In a floor-cleaning robot, two rails carry a removable shelf with the dirty-water tank and, behind it, a fixed shelf with a disinfectant canister. Design the rail.
- Datum: the rail's front end, y = 0, running rearward.
- It lies along the inner face of an upright 3 mm steel side sheet, which runs on to y 615; a wall stands 6 mm ahead of the front end.
- Both shelves rest on its top face. The front one is held by M6 screws from above, at y 40 and y 260, 12.5 mm in from the side sheet. There is no reach to a nut from below.
- Load: about 800 N with everything full, shared by two rails.
- Splashes of dirty water are likely.
- 600 rails a year.

A square tube, 25 × 25 × 2 mm and 615 mm long, gives a flat seat on top and a flat face to weld to the side sheet. It is sawn from S235 stock and coated with the welded frame.

The size is ample. Even if the tube spanned its full length alone, 400 N spread along it would give 400 × 615 / 8 = 31 N m. Over a section modulus of about 880 mm³ at a hole that is 35 MPa.

A 2 mm wall would hold only two threads of M6, and nobody can hold a nut inside the tube. So the top face has two 9 mm holes, 40 and 260 mm from the front end, for closed-end rivet nuts. The holes go through the top wall only.

The model, in FreeCAD:

```python
"""Shelf rail. Its z axis is the brief's y: it runs rearward from the front end, along the tube's middle; x points up.
SHELF_SCREWS and SHELF_RAIL_Y are in the robot's coordinates, where the front end lies at y = -560."""

import FreeCAD as App
import Part
from FreeCAD import Vector

LEFT = Vector(1, 0, 0)
RAIL_X = 232
WALL_T = 3
POST = 25
SHELF_Z = 730
SHELF_X = RAIL_X - WALL_T
RIVET_NUT_D = 9


def grid(xs, ys):
    return [(x, y) for x in xs for y in ys]


def both(v):
    return (v, -v)


def bore(shape, d, z0, z1, places, way):
    """Cut cylinders from z0 to z1 along way at the places."""
    return shape.cut([Part.makeCylinder(d / 2, z1 - z0, p + way * z0, way) for p in places])


SHELF_SCREWS = [Vector(x, y, SHELF_Z) for x, y in grid(both(SHELF_X - POST / 2), (-520, -300))]


def rounded_bar(size, radius, length):
    bar = Part.makeBox(size, size, length, Vector(-size / 2, -size / 2, 0))
    return bar.makeFillet(radius, [e for e in bar.Edges if e.BoundBox.ZLength > length / 2])


def box_tube(size, wall, length):
    outer = rounded_bar(size, 2 * wall, length)
    inner = rounded_bar(size - 2 * wall, wall, length)
    return outer.cut(inner)


SHELF_RAIL_Y = (-560, 55)
SHELF_RAIL_HOLES = [Vector(POST / 2, 0, p.y - SHELF_RAIL_Y[0]) for p in SHELF_SCREWS[:2]]

bar = box_tube(POST, 2, SHELF_RAIL_Y[1] - SHELF_RAIL_Y[0])
result = bore(bar, RIVET_NUT_D, -3, 1, SHELF_RAIL_HOLES, LEFT)
Part.show(result)
```
